Front flap for the control box of a driverless truck; 100 a year, indoors, handled roughly.

Datum: top front edge of the box at mid-width; depths count downward, in mm.

- The opening is 447 wide and runs from the top to 324.5 down. The flap lies flush in it.
- Two friction hinges at x = ±120, 2.5 N m each, open to 90° and must hold the flap there. Each takes two M4 screws, 11 either side, 12 down.
- The keyboard behind is used with the flap shut: leave at least 400 × 125 open, centred 159 down.
- A slide latch, 126 × 26, sits 301 down, with M3 screws at x = ±71.
- The keyboard tray touches the flap's back 250 down. It has notches 9 wide and 18 deep, centred at x = ±221. The box's top sheet is 2 thick.

Users pull the flap open by its lower edge, against both hinges.

The keyboard window nearly cuts the flap in two. At 416 × 136 it leaves only 14 mm of sheet on each side. Pulling the lower edge against 5 N m of hinge friction puts about 3.5 N m on these strips. Flat 2 mm strips would see some 190 MPa, about where DC01 starts to yield. Both side edges are therefore folded back to a depth of 16, which brings the stress down to about 14 MPa. The folds enter the tray's notches.

The flap is 444 wide, 1.5 clear at each side, and 323 high. In 2 mm sheet it weighs about 1.5 kg, so the hinges hold it open with roughly half of their torque.

The folds stop 4 below the top, clear of the box's top sheet, and their lower corners are cut off at 45°. The latch has an opening with 0.25 clearance all round. Four 6 mm holes take the collars of M4 weld nuts for the hinges. The whole flap is one laser-cut blank with two bends.

The model, in build123d:

```python
"""Flap, seen from the front. x = 0 is mid-width; y is the height above the floor, with the box's top edge at y = 1760.
The front face lies at z = 2, and the folds reach back to z = -14."""

import math
from build123d import *

CLEAR = {3: 3.4, 4: 4.5, 5: 5.5, 6: 6.6, 8: 9, 10: 11, 12: 13}  # clearance holes
WELD_HOLE = {4: 6, 5: 7}  # for the collars of DIN 929 nuts


def grid(us, vs):
    return [(u, v) for u in us for v in vs]


def both(u, middle=0):
    return (middle - u, middle + u)


HINGE_R = 5
HINGE_HOLES = grid(both(11), (17,))
SHEET = 2
CASE_FRONT = -240
CASE_TOP_Z = 1760
FLAP_HALF = 222
FLAP_Z = 1437
FLAP_HINGE_X = 120
FLAP_EDGE = 16  # both side edges are folded back, and carry the flap past its window
WINDOW_W, WINDOW_H, WINDOW_Z = 416, 136, 1601
LATCH_Z = 1459
LATCH_W = 126
LATCH_H = 26
LATCH_HOLES = grid(both(71), (LATCH_Z,))
FLAP_AXIS = (CASE_FRONT - HINGE_R, CASE_TOP_Z + HINGE_R)


def plane_x(x):
    """Side view: (y, z), facing right."""
    return Plane.YZ.offset(x)


def plane_y(y):
    """Front view: (x, z), facing the front."""
    return Plane.XZ.offset(-y)


def plane_z(z):
    return Plane.XY.offset(z)


def on(plane, points, flip=False):
    """Places at points of a plane, with z along its normal, or against it."""
    return [plane.location * Pos(*p) * Rot(180 * flip, 0, 0) for p in points]


def outline(*corners):
    """A face from corners (u, v) or (u, v, radius)."""
    points, edges, ends = [Vector(c[0], c[1]) for c in corners], [], []
    for k, corner in enumerate(corners):
        p, r = points[k], corner[2] if len(corner) > 2 else 0
        a, b = (points[k - 1] - p).normalized(), (points[(k + 1) % len(points)] - p).normalized()
        half = math.acos(max(-1, min(1, a.dot(b)))) / 2
        ends.append((p + a * (r / math.tan(half)), p + b * (r / math.tan(half))))
        edges.append([Edge.make_three_point_arc(ends[k][0], p + (a + b).normalized() * (r / math.sin(half) - r), ends[k][1])] if r else [])
    for k in range(len(corners)):
        start, end = ends[k][1], ends[(k + 1) % len(corners)][0]
        if (end - start).length > 1e-6:
            edges[k].append(Edge.make_line(start, end))
    face = Face(Wire([e for run in edges for e in run]))
    return face if face.normal_at().Z > 0 else -face


def rectangle(u0, u1, v0, v1, r=0):
    return outline((u0, v0, r), (u1, v0, r), (u1, v1, r), (u0, v1, r))


def strip(t, r, *points):
    """The section of a bent sheet, inner radius r. The points lie on one face; the metal lies to their left."""
    ways = [(Vector(*b) - Vector(*a)).normalized() for a, b in zip(points, points[1:])]
    near, far = [], []
    for k, p in enumerate(points):
        a, b = ways[max(k - 1, 0)], ways[min(k, len(ways) - 1)]
        q = Vector(*p) + Vector(-a.Y - b.Y, a.X + b.X) * (t / (1 + a.dot(b)))
        radii = (0, 0) if a is b else (r + t, r) if a.cross(b).Z > 0 else (r, r + t)
        near.append((*p, radii[0]))
        far.append((q.X, q.Y, radii[1]))
    return outline(*near, *far[::-1])


CUT = Mode.SUBTRACT


def block(x0, x1, y0, y1, z0, z1, r=0, mode=Mode.ADD):
    extrude(plane_z(z0) * rectangle(x0, x1, y0, y1, r), z1 - z0, mode=mode)


def rounds(d, points, start, end, plane=Plane.XY, mode=Mode.ADD):
    """Cylinders from start to end along a plane's normal."""
    with Locations(*on(plane.offset((start + end) / 2), points)):
        Cylinder(d / 2, abs(end - start), mode=mode)


def holes(d, points=((0, 0),), start=-4000, end=4000, plane=Plane.XY):
    rounds(d, points, start, end, plane, CUT)


def hinge_holes(xs, edge, way):
    return [(x + u, edge + way * v) for x in xs for u, v in HINGE_HOLES]


back = SHEET - FLAP_EDGE
with BuildPart() as flap:
    extrude(plane_y(CASE_TOP_Z) * strip(SHEET, SHEET, (FLAP_HALF, back), (FLAP_HALF, SHEET), (-FLAP_HALF, SHEET), (-FLAP_HALF, back)), CASE_TOP_Z - FLAP_Z)
    extrude(plane_x(0) * outline((FLAP_Z, back), (FLAP_Z + 10, back), (FLAP_Z, back + 10)), FLAP_HALF, both=True, mode=CUT)
    for x in both(FLAP_HALF):  # the folds end under the box's top
        block(*both(5, x), CASE_TOP_Z - 2 * SHEET, CASE_TOP_Z, back, SHEET, mode=CUT)
    block(*both(WINDOW_W / 2), *both(WINDOW_H / 2, WINDOW_Z), 0, SHEET, 3, CUT)
    block(*both(LATCH_W / 2 + 0.25), *both(LATCH_H / 2 + 0.25, LATCH_Z), 0, SHEET, 2, CUT)
    holes(CLEAR[3], LATCH_HOLES)
    holes(WELD_HOLE[4], hinge_holes(both(FLAP_HINGE_X), FLAP_AXIS[1], -1))

result = flap.part
```
